This hub joins a mower blade to its spindle; there are two per machine, 40,000 a year. Heights are from the blade's upper face. The spindle is 20 mm thick and ends 2 mm up. It has a key 6 mm wide and 22 mm long, centred 18 mm up, whose top lies 12.5 mm from the axis. A steel disc, backed by the bearing's inner ring, sits 33.5 mm up. An M8 screw in the spindle's end pulls blade and hub up against that disc. The blade is 4 mm thick and 40 mm wide at its middle, with two 8.2 mm holes 24 mm either side of the axis. The full engine torque on one blade is 28 N·m at 3,055 rpm. Grass, water and grit surround it.

The torque should pass by shape, so that the screw only has to clamp. Two 8 mm pegs under the hub enter the blade's holes. Each carries 28/(2 × 0.024) = 583 N, or about 12 MPa in shear. They are 3.5 mm long, shorter than the blade is thick, so they don't stand out below it.

The foot is 68 × 40 mm and 8 mm thick. It matches the blade's width and backs it beyond the pegs. Above it a 34 mm boss fills the height to the disc, 33.5 mm in all. About 3.9 mm of wall remains at the keyway's corners.

Pegs, foot, boss and keyway all lie along one axis with no undercut, so the hub is pressed and sintered in steel without cutting, then steam blued. Its 20.1 mm bore slides over the spindle, whose end stays 2 mm inside. The screw therefore always tightens on the stack.

The model, in CadQuery:

```python
"""Blade hub."""

import cadquery as cq

SIDES = (-1, 1)  # toward -x and +x
SHAFT_D = 20
KEY = 6
SLINGER = (58, 1.5)
DECK_TOP = 180
BLADE_T = 4
BLADE_Z = 80
BLADE_PEG = 24
HOUSING_Z = (-60, 30)

top = DECK_TOP + HOUSING_Z[0] - 1 - SLINGER[1] - BLADE_Z - BLADE_T

hub = (
    cq.Workplane("XY")
    .slot2D(68, 40)
    .extrude(8)
    .union(cq.Workplane("XY").circle(34 / 2).extrude(top))
    .union(cq.Workplane("XY").pushPoints([(s * BLADE_PEG, 0) for s in SIDES]).circle(8 / 2).extrude(-3.5))
)

keyed_bore = (
    cq.Workplane("XY")
    .circle((SHAFT_D + 0.1) / 2)
    .extrude(top)
    .union(cq.Workplane("XY").box(SHAFT_D / 2 + KEY / 2 - 0.2, KEY, top, centered=(False, True, False)))
)

result = hub.cut(keyed_bore)
```
